The link is the strut of a toggle in a locking clamp: it carries the thrust from the moving handle to the adjusting screw, up to 4.5 kN. One per clamp, 20,000 a year.

Origin: its rivet in the moving handle, 5.9 mm, in a channel 8 mm wide. Positions are for the locked state, x to the rear, y towards the fixed handle.

- The thrust must pass through (81, 31.5) at any angle of the link. Behind that point the link meets the screw's flat end, 7.5 mm across and square to x, with 4.2 kN. It also slides in the fixed handle's 15 mm bore, entered through an 8 mm slot from below.
- A 5 mm rivet at (80.7, 29.9) runs its 8.75 mm heads on the slot's lips.
- Locked, the link rests on a lever's nose at y = -4, between x = 39 and 50.
- After turning 44° anticlockwise in the handle, it stops on a 5 mm screw tip at (-8.1, -12.1).

The joint is oiled now and then.

A thrust that always passes through one point calls for a round end centred there. The heel is a circle of 6.45 mm radius. With a 7.5 mm plate its corners lie 7.46 mm from the centre, just inside the 7.5 mm radius of the bore, so the bore supports it sideways.

The plate leaves 0.25 mm a side in the 8 mm channel and slot. On the screw's flat end, 4.2 kN over a 7.5 mm line gives about 1,780 MPa of contact pressure. That needs hardened steel, so the link is C45, quenched; first yield is estimated at 1,800 MPa, a thin margin.

The outline is blanked in one stroke, with a spur below for the lever's nose and a toe of 2.7 mm radius ahead of the rivet for the limit screw. Both stops therefore come without extra pieces. The heel's round can't stay as blanked: in plate this thick the cut is smooth and square over only about a third of its depth, and on a 2.5 mm line the pressure would be about 3,100 MPa. It is blanked 1 mm full, since the torn part of the cut leans in by up to about 0.75 mm, and milled to its 6.45 mm radius before the quench, so that it bears across the whole plate. The holes, 6.1 and 5.1 mm, are narrower than the plate is thick, which is hard on punches, so they are drilled.

The model, in FreeCAD:

```python
"""Link, in the locked state. The axes point as in the brief, but its rivet in the moving handle is at LINK_PIVOT, not at the origin."""

import math

import FreeCAD as App
import Part
from FreeCAD import Vector

LINK_PIVOT = (35, -26.5)
SCREW_Y = 5
HEEL = (116, SCREW_Y)  # centre of the link's round heel, which puts its pivot 1.3 past centre
HEEL_RIVET = 5
PIVOT = 6
HOLE_PLAY = 0.1
FLOOR_Y = -35.5
NOSE_Y = FLOOR_Y + 5
LINK_T = 7.5
HEEL_R, HEEL_LEAN = 6.45, 18
HEEL_SIDE = [(-12, -HEEL_R, 30), (HEEL_R, -HEEL_R, HEEL_R - 0.01), (HEEL_R, HEEL_R, HEEL_R - 0.01), (-8, HEEL_R, 20)]  # from its centre
COS, SIN = math.cos(math.radians(HEEL_LEAN)), math.sin(math.radians(HEEL_LEAN))
HEEL_OUTLINE = [(HEEL[0] + x * COS - y * SIN, HEEL[1] + x * SIN + y * COS, r) for x, y, r in HEEL_SIDE]
HEEL_RIVET_AT = (HEEL[0] - 0.3, HEEL[1] - 1.6)  # its heads run on the lips and keep the heel in the grip
TOE, TOE_R = (22.5, -27.5), 2.7  # lands on the limit screw
SPUR = [(70, -23, 6), (75.5, NOSE_Y, 3.5), (84, NOSE_Y, 3.5), (83, -15, 8)]  # stops on the lever's nose
LINK_OUTLINE = [(TOE[0] - TOE_R, TOE[1] - TOE_R, TOE_R), (27, TOE[1] - TOE_R, 10), (36, -35.5, 8), *SPUR, *HEEL_OUTLINE,
                (93, 1, 20), (76.5, -6, 3), (69, -18.5, 8), (59, -12, 4), (35, -19.7, 10), (TOE[0] - TOE_R, -25.5, TOE_R)]


def rounded(corners, z):
    """The closed line through these corners, each with its radius."""
    points = [Vector(x, y, z) for x, y, _ in corners]
    arcs = []
    for i, (_, _, r) in enumerate(corners):
        corner = points[i]
        back = (points[i - 1] - corner).normalize()
        ahead = (points[(i + 1) % len(points)] - corner).normalize()
        half = back.getAngle(ahead) / 2
        setback = r / math.tan(half)
        middle = corner + (back + ahead).normalize() * (r / math.sin(half) - r)
        arcs.append((corner + back * setback, middle, corner + ahead * setback))

    edges = []
    last = arcs[-1][2]
    for start, middle, end in arcs:
        edges.append(Part.LineSegment(last, start).toShape())
        edges.append(Part.Arc(start, middle, end).toShape())
        last = end
    return Part.Wire(edges)


link = Part.Face(rounded(LINK_OUTLINE, -LINK_T / 2)).extrude(Vector(0, 0, LINK_T))
pivot_hole = Part.makeCylinder((PIVOT + HOLE_PLAY) / 2, LINK_T, Vector(*LINK_PIVOT, -LINK_T / 2))
heel_hole = Part.makeCylinder((HEEL_RIVET + HOLE_PLAY) / 2, LINK_T, Vector(*HEEL_RIVET_AT, -LINK_T / 2))

result = link.cut([pivot_hole, heel_hole])
Part.show(result)
```
